A film camera's frame is hinged at its rear, and one stay each side props it at the chosen angle. Distances are ahead of the hinge's axis and above or below it.

- Fixed pivot: 32.5 mm ahead, 10 mm below. It has a brass bush 4.96 mm across and 5.2 mm long. A base plate lies 5 mm below the pivot.
- Frame: a slot 4.3 mm wide in each side, on a line 1 mm below the hinge. The stay's free end is clamped against the side's inner face, by a screw put in from outside.
- The camera plate lies 5 mm above the slot's line.
- At level the clamp must sit 103.7 mm ahead; the frame is set by hand up to 60 degrees.
- Camera: 2 kg, up to 101 mm ahead of the hinge, at 2.1 g.
- Needed: 600 a year.

At level the clamp is 71.2 mm ahead of the pivot and 9 mm above it, so the holes are √(71.2² + 9²) = 71.8 mm apart. With that length the clamp sits about 72 mm ahead of the hinge at 60 degrees.

The worst load comes near level, where the stay lies only 7 degrees off the slot. Its line then passes 103.7 × sin 7.2° + 1 × cos 7.2° = 14 mm from the hinge's axis. The camera's 41 N gives 41 × 101 / 14 = 296 N, so 148 N of thrust along each stay. Across the pivot eye there are 20 mm² left, so 7.4 MPa.

I mill it from 7075-T6, 5 mm thick and 7 mm wide. The thickness gives the M4 clamp screw 5 mm of thread in the stay itself, with no loose nut to hold. It also leaves the 5.2 mm bush 0.2 mm proud, so the pivot turns when its screw is tight. The eyes have radii of 4.5 and 4.1 mm, which clear the base plate and the camera plate.

CAD program (build123d, mm):

```python
"""Tilt stay. x runs from the fixed pivot's axis to the clamp screw's, z through the thickness.

STAY_FOOT and STAY_HEAD are these two axes on the craft at level: y, with ahead toward -y, and height above the ground.
"""

from math import hypot
from build123d import *

PLATE = 3
POST_L, GRIP = 20, 0.15
BAY = POST_L + GRIP
LEG = 80
Z_FLOOR = LEG + PLATE
Z_ROOF = Z_FLOOR + BAY
Z_DECK = Z_ROOF + PLATE
DAMPER_FLANGE = 1
DAMPER_POST = 15
GEL_H = 4.5
Z_POST = Z_DECK + GEL_H + DAMPER_FLANGE
Z_BASE = Z_POST + DAMPER_POST + PLATE  # top of the base plate
Z_TABLE = Z_BASE + 19  # underside of the camera plate
LINK = 5
STAY_FOOT, STAY_HEAD = (-14, Z_BASE + 5), (-85.2, Z_TABLE - 5)
STAY_L = hypot(STAY_HEAD[0] - STAY_FOOT[0], STAY_HEAD[1] - STAY_FOOT[1])
STAY_W, STAY_EYES = 7, (4.5, 4.1)
BUSH_D = 5

with BuildPart() as stay:
    with BuildSketch() as outline:
        with Locations((STAY_L / 2, 0)):
            Rectangle(STAY_L, STAY_W)
        for x, radius in zip((0, STAY_L), STAY_EYES):
            with Locations((x, 0)):
                Circle(radius)
        fillet([v for v in outline.vertices() if abs(abs(v.Y) - STAY_W / 2) < 0.01], 5)
        Circle(BUSH_D / 2, mode=Mode.SUBTRACT)
        with Locations((STAY_L, 0)):
            Circle(4 / 2, mode=Mode.SUBTRACT)
    extrude(amount=LINK)

result = stay.part
```
